A robot vacuum parks over a dock, whose sprung contacts press up against two metal pads under its floor. Sizes are in mm from the pad's centre on the floor's underside.

- Chassis floor: plastic, 2 thick, with two slots, 1.6 × 5.3, centred 7.75 to either side. The pad is fitted from below.
- The dock's contact may land 5 off centre in any direction.
- The pad may stand at most 1 below the floor, as it slides over sills.
- A lead is soldered to it inside the robot.
- Current 1 A at 19 V, for hours on end; damp floors and daily rubbing.
- No loose fasteners. 200,000 a year.

One strip of sheet metal can be contact, fastening and terminal together. I stamp it from 0.5 mm brass, which bends sharply without cracking, conducts well and takes solder. Nickel plating guards the face against damp and rubbing.

The contact face is 12 × 14 mm, so a contact 5 mm off centre still lands on it. It stands only 0.5 mm below the floor, and its corners are rounded.

From each side a leg 5 mm wide goes up through its slot and is folded inward on top of the floor after fitting. The two folds clamp the 2 mm floor and leave 7 mm between their ends. Either one offers a flat place for the lead. It is soldered to the leg's outer face, near the tip, while the leg still stands upright: solder melts at about 200 °C, and a fold already lying on the floor would soften the plastic that it clamps. The legs' section of 5 × 0.5 = 2.5 mm² carries 1 A at 0.4 A/mm², so it stays cool against the plastic. The bends have an inner radius of one thickness.

CAD program (CadQuery, mm):

```python
"""Charging pad. A plate with two legs, which are folded over inside the floor after fitting."""

import cadquery as cq

WALL = 2
CONTACT_W = 16
CONTACT_L = 14
CONTACT_T = 0.5
CONTACT_LEG = 5
CONTACT_FOLD = 4

t = CONTACT_T

plate = (
    cq.Workplane("XY")
    .workplane(offset=-t)
    .rect(CONTACT_W - 4 * t - 2, CONTACT_L)
    .extrude(t)
    .edges("|Z")
    .fillet(1)
)

# The legs: a closed band around the floor, open in the middle of its top
band = (
    cq.Workplane("XZ", origin=(0, 0, WALL / 2))
    .rect(CONTACT_W, WALL + 2 * t)
    .extrude(CONTACT_LEG / 2, both=True)
    .edges("|Y")
    .fillet(2 * t)
)
inside = (
    cq.Workplane("XZ", origin=(0, 0, WALL / 2))
    .rect(CONTACT_W - 2 * t, WALL)
    .extrude(CONTACT_LEG, both=True)
    .edges("|Y")
    .fillet(t)
)
gap = (
    cq.Workplane("XY")
    .workplane(offset=1)
    .rect(CONTACT_W - 2 * CONTACT_FOLD - 2 * t, 10)
    .extrude(4)
)

contact = plate.union(band.cut(inside).cut(gap))

result = contact
```
